- A mower's cutter motor sits in a cup that hangs on a height yoke and may rise freely from it. This part is what the cup hangs by.
- Datum: motor axis, and the cup's top plane as z 0; mm.
- Cup: two posts at (26, 23.5) and (−26, −23.5), with pilot holes for 2.9 screws.
- Guide tube at x 40, about 20 across: two linear bushes, 15 outside, end 0.2 below z 0 and must not creep out. An 8 mm rod runs through.
- Yoke: a ring 36 inside and 42 outside carries this part from below at z 0.
- A height screw, 34 across, passes through the middle.
- A second 8 mm rod stands at x −40.
- At the top of travel, fixed bosses round both rods come down to z 4.
- Load: a 1 kg deck, three times its weight in a knock, so 30 N.
- 40,000 a year.

One flat plate can do both jobs: hang the cup and shut the bushes in. It is 3 mm thick, which leaves 1 mm under the bosses at the top of travel.

The middle is a disc of 54 mm with a 37 mm hole. That clears the height screw by 1.5 mm all round and still leaves 2.5 mm of width resting on the yoke's ring.

Two arms, 10 mm wide, reach the posts. In a knock each carries 15 N, 8 mm out from the disc's edge: 120 N mm over 15 mm³ is 8 MPa, little for PA6-GF30. A third, wider arm covers the guide tube. Its 10.5 mm hole lets the rod pass but overlaps the bushes by about 2 mm all round.

The plate ends well short of the second rod. It is injection moulded and parted at its underside, so the face that rests on the yoke stays flat.

The model, in CadQuery:

```python
"""Cup bridge. Heights count from the blades' plane, so the cup's top plane, z 0 in the brief, lies at z 127 here."""

import math
import cadquery as cq

WALL = 3
DRAFT = 1.5
SMALL = (2.9, 9.5, 2.3, 3.3, 6.4)
ROD_X = 40
ROD_D = 8
BUSH_TUBE = 20.8
YOKE_Z, YOKE_H, BRIDGE_POST = 118, 18, (26, 23.5)
FLIGHT_R = 17


def lobe(x, y, d, root, tip):
    """An arm from the axis that ends round at the place."""
    length = math.hypot(x, y) + d / 2
    plan = cq.Sketch().push([(length / 2, 0)]).rect(length, d).reset().vertices(">X").fillet(d / 2 - 0.3)
    return (
        cq.Workplane("XY", origin=(0, 0, root))
        .placeSketch(plan)
        .extrude(tip - root, taper=DRAFT)
        .rotate((0, 0, 0), (0, 0, 1), math.degrees(math.atan2(y, x)))
    )


BRIDGE_POSTS = [BRIDGE_POST, (-BRIDGE_POST[0], -BRIDGE_POST[1])]
BRIDGE_Z = YOKE_Z + YOKE_H / 2

top = BRIDGE_Z + WALL
bridge = cq.Workplane("XY", origin=(0, 0, BRIDGE_Z)).circle(54 / 2).extrude(WALL, taper=DRAFT)
for x, y in BRIDGE_POSTS:
    bridge = bridge.union(lobe(x, y, 10, BRIDGE_Z, top))
bridge = bridge.union(lobe(ROD_X, 0, BUSH_TUBE - 1, BRIDGE_Z, top))  # the wide lobe shuts the bushes in

bridge = (
    bridge.copyWorkplane(cq.Workplane("XY", origin=(0, 0, top)))
    .pushPoints([(0, 0)])
    .hole(2 * FLIGHT_R + 3)
    .pushPoints([(ROD_X, 0)])
    .hole(ROD_D + 2.5)
    .pushPoints(BRIDGE_POSTS)
    .hole(SMALL[3])
)

result = bridge
```
